Needed: 360 bearings a year for the slow pivots of a pile driving machine, six to a machine.

Each sits in a steel housing with a 75 mm bore and carries a hardened, ground shaft of 59.92 mm. The shortest housing is a plate 25.4 mm thick. There, grease arrives through a drilled way that opens into the bore at mid-thickness, 12.7 mm from the face. Between the housing's face and the next part's face is a gap of at least 5.5 mm; that part's face is at least 91 mm across, and the bearing must also take side thrust against it.

The shaft swings through up to 61 degrees at about 4 degrees a second. Radial load reaches 25 kN, with shaking from a hammer. Expect mud and irregular greasing.

Slow swinging, shock and patchy greasing suit a plain bush in phosphor bronze. Rolling bearings would dent under the hammer's shaking while standing still.

It is turned from bronze tube, bore and seat in one chucking so that they run true. The outside is 75.1 for a 0.1 press fit. Pressing closes the bore by about as much, so I turn it to 60.1 and it ends near 60, with 0.08 on the shaft.

A flange 5 thick and 88 across takes the side thrust and leaves 0.5 of the 5.5 gap as end play. The body is 25.4 long, flush with the thinnest housing. Over the 28.4 of bore between the lead-ins, 25 kN gives 15 MPa.

A groove 5 wide runs round the outside at 12.7 from the flange, with one 4 mm hole through to the shaft. Grease finds the hole however the bush was turned when pressed.

CAD program (CadQuery, mm):

```python
"""Pivot bush."""

import cadquery as cq

T25 = 25.4
BUSH_FLANGE = 5
PRESS = 0.1
PIVOT_D = 60
PIVOT_BUSH_D = 75


def turned(*profile):
    """Revolves corners (diameter, z) about Z."""
    return (
        cq.Workplane("XZ")
        .polyline([(d / 2, z) for d, z in profile])
        .close()
        .revolve(360, (0, 0), (0, 1))
    )


bore = PIVOT_D
outside = PIVOT_BUSH_D

d, bore, flange, middle = outside + PRESS, bore + PRESS, outside + 13, T25 / 2
bush = turned(
    (bore, 1 - BUSH_FLANGE), (bore + 2, -BUSH_FLANGE), (flange, -BUSH_FLANGE), (flange, 0), (d, 0),
    (d, middle - 2.5), (outside - 2, middle - 2.5), (outside - 2, middle + 2.5), (d, middle + 2.5),
    (d, T25 - 1), (d - 2, T25), (bore + 2, T25), (bore, T25 - 1),
)
drill = cq.Workplane("YZ").center(0, middle).circle(4 / 2).extrude(d / 2)

result = bush.cut(drill)
```
